- Two wooden feet of a spinning wheel stand on hard floors and must neither slide nor mark them. This part goes between foot and floor.
- Each foot is 30 x 22 mm in section with 3 mm corner radii. It leans 12° across its 22 mm side.
- The foot's end is cut parallel to the floor and stands 2 mm above it. The foot is straight for about the lowest 20 mm, then curves away gently.
- Load: up to 180 N on one foot, with small sideways pushes from treadling.
- It must go on by hand at the end of the line and stay on when the wheel is lifted.
- Moulds may open in two halves only.
- 4,000 a year, for heated rooms.

Grip, floor protection and fitting by hand all point to a rubber boot held by its own stretch. I mould it in natural rubber, in a non-marking compound without carbon black or staining antioxidants, because ordinary black rubber can mark a floor.

The pocket is 29.2 x 21.2 mm, 0.8 mm under the foot each way, so the rubber is stretched about 3% round the foot and needs no glue or nail. The walls are moulded 2.4 mm thick, and the sole is 2 mm, which fills the gap under the foot. The foot's end bears on about 30 x 22 mm of the sole, where 180 N gives 0.27 MPa.

The boot leans 12° with the foot, while its sole and top edge stay parallel to the floor. It is 23 mm high, which covers the straight part of the foot and stops about where the curve begins.

Twenty half-round ribs stand 1.5 mm out of the sides at 5 mm pitch. They run along the boot, in the direction in which it leaves the mould, so they need no slides.

CAD program (OpenSCAD, mm):

```openscad
/*
Foot cover.

Z runs along the foot, so here the boot is upright and the floor, COVER_SOLE, leans 12 degrees.
The origin is in the middle of the sole's underside.
*/

$fn = 96;

EDGE_R = 3;
LEAN = 12;
SUPPORT_T = 22;
SOLE = 2;
FOOT_W = 30;
COVER_H = 23;
COVER_WALL = 2;
COVER_STRETCH = 0.8;
RIB_PITCH = 5;
COVER_SOLE = [LEAN, 0, 0];

module rounded_prism(width, depth, radius) {
    linear_extrude(height = 4 * COVER_H, center = true)
        offset(r = radius)
            square([width - 2 * radius, depth - 2 * radius], center = true);
}

module leaning_slab(offset, height) {
    rotate(COVER_SOLE)
        translate([-2 * FOOT_W, -2 * FOOT_W, offset])
            cube([4 * FOOT_W, 4 * FOOT_W, height]);
}

module cover_room() {
    intersection() {
        rounded_prism(FOOT_W - COVER_STRETCH, SUPPORT_T - COVER_STRETCH, EDGE_R);
        leaning_slab(SOLE, 2 * COVER_H);
    }
}

module rib() {
    cylinder(r = 1.5, h = 4 * COVER_H, center = true);
}

module long_side_ribs() {
    for (i = [-2.5:2.5], side = [-1, 1])
        translate([i * RIB_PITCH, side * (SUPPORT_T / 2 + COVER_WALL), 0])
            rib();
}

module short_side_ribs() {
    for (side = [-1, 1], i = [-1.5:1.5])
        translate([side * (FOOT_W / 2 + COVER_WALL), i * RIB_PITCH, 0])
            rib();
}

difference() {
    intersection() {
        union() {
            rounded_prism(FOOT_W + 2 * COVER_WALL, SUPPORT_T + 2 * COVER_WALL, EDGE_R + COVER_WALL);
            long_side_ribs();
            short_side_ribs();
        }
        leaning_slab(0, COVER_H);
    }
    cover_room();
}
```
